The valve plate of a vacuum regulator is brass, and so is its seat. Between them we need a soft part that makes the valve tight.

- The plate has a flat recess, 13 mm in diameter and 0.75 mm deep, with a brass rim round it. The part is fixed in there.
- A 4 mm stem stands in the middle. Its shoulder must rest on the recess floor, not on the soft part.
- The seat is a flat brass face round an 11 mm hole, concentric with the plate.
- The seal's mean diameter should be 11.8 to 12 mm, since the spring was chosen for that area.
- A spring shuts the valve with 1.9 to 11.3 N. The rim may touch the seat only under a higher force.
- Room air at 5 to 40 °C flows past when the valve is open. The pump's metal nearby may reach about 105 °C by estimate.
- We build 10,000 regulators a year, with one such part in each.

With as little as 1.9 N to close it, brass on brass would leak at the first scratch, so the seal is a flat ring of NBR. It is punched from 1 mm sheet with a machined punch and die and glued into the recess.

- **Thickness.** At 1 mm it stands 0.25 mm above the rim. The rubber meets the seat first, and the rim stops it from being crushed.
- **Outside.** 12.8 mm leaves 0.1 mm all round in the recess. The rubber touches the seat from 11 to 12.8 mm, on average 11.9 mm, which gives π / 4 × 11.9² = 111 mm² for the vacuum to act on. The outside may run from 12.6 mm, where the mean falls to 11.8 mm, to 13 mm, where the mean is 12 mm and the ring fills the recess. That is ±0.2 mm, hence the machined tool: a steel-rule die cuts to about ±0.25 mm.
- **Bore.** 6 mm leaves 1 mm round the stem, so a ring glued slightly off centre still keeps clear of the shoulder.

At full spring force the contact carries 11.3 N / 34 mm² = 0.33 MPa, which is light for rubber. Heat is the open point: 105 °C is about the limit for NBR in long use, so it must be tested on a hot pump.

The part in CadQuery (millimetres):

```python
"""Poppet facing."""

import cadquery as cq

STEM_D = 4
FACING_D = 13
FACING_T = 1

outside = FACING_D - 0.2
bore = STEM_D + 2
height = FACING_T

result = cq.Workplane("XY").circle(outside / 2).circle(bore / 2).extrude(height)
```
